On the rear of an indicator arm's elbow, a hollow spindle is screwed into an aluminium hub just far enough to set the joint's end play. This nut must hold that setting while the user's knob twists the spindle with up to 4 N m either way. From the hub's rear face, the spindle's M14 x 1 thread stands out 7.5 mm. Inside it an oil adjuster with an M10 thread ends at 8.5 mm; it may back out to 9 mm and no further, or its seal leaves its bore. The adjuster's own thread carries the oil's push. A 5 mm hexagon key must still reach it with the nut in place. Workshop air and coolant; 4,000 a year.

Two jobs meet here: a lock nut and a stop. Free-cutting steel 11SMnPb30 suits a small turned piece with a thread; it is blackened.

Tightened against the hub, the nut loads the spindle's thread in both pieces. To resist 4 N m at a friction of 0.15 it needs roughly 4,000 / (2 x 0.15 x 6.7) = 2,000 N of preload, a light pull on a spanner. Flats 18 mm across, cut over the last 6 mm of the 20 mm body, take it.

The thread covers all 7.5 mm of the spindle's end and runs into a 1.5 mm undercut. Behind that, at 9 mm, a lip 1.5 mm thick stops the adjuster. Its 7 mm hole passes the key, 5.8 mm over its corners, but not the M10 thread. A 2 mm chamfer finishes the outer end.

The part in FreeCAD (millimetres):

```python
"""Cap nut. Locks the spindle in the rear hub. Its lip keeps the adjuster in, and passes the key.

The hub's rear face is at z = -39 (REAR_END); the nut stands out from it toward -z.
"""

import FreeCAD as App
import Part
from FreeCAD import Vector

RELIEF, UNDERCUT = 1.5, 0.3  # groove in which an inside thread ends
REAR_END = -39
JOURNAL_D = 14
ADJUSTER_OUT = 0.5
ADJUSTER_END = -47.5
NUT_D, NUT_AF, NUT_LIP, NUT_END, NUT_CHAMFER, NUT_HOLE, NUT_FLATS = 20, 18, ADJUSTER_END - ADJUSTER_OUT, -49.5, 2, 7, 6


def profile(*points):
    """Half section of a round piece, from (diameter, z) corners."""
    corners = [Vector(d / 2, 0, z) for d, z in points]
    return Part.Face(Part.makePolygon(corners + corners[:1]))


def undercut(d, floor, toward=1):
    """Corners of the groove at the floor of a threaded hole, from the floor to the thread."""
    return (d + UNDERCUT, floor), (d + UNDERCUT, floor + toward * RELIEF), (d, floor + toward * RELIEF)


def flats(across, z0, z1):
    return [
        Part.makeBox(4, 2 * across, z1 - z0, Vector(x, -across, z0))
        for x in (-across / 2 - 4, across / 2)
    ]


nut = profile(
    (JOURNAL_D, REAR_END),
    (NUT_D - 2 * 0.3, REAR_END),
    (NUT_D, REAR_END - 0.3),
    (NUT_D, NUT_END + NUT_CHAMFER),
    (NUT_D - 2 * NUT_CHAMFER, NUT_END),
    (NUT_HOLE, NUT_END),
    (NUT_HOLE, NUT_LIP),
    *undercut(JOURNAL_D, NUT_LIP),
).revolve(Vector(0, 0, 0), Vector(0, 0, 1), 360)
nut = nut.cut(flats(NUT_AF, NUT_END, NUT_END + NUT_FLATS))

result = nut
Part.show(result)
```
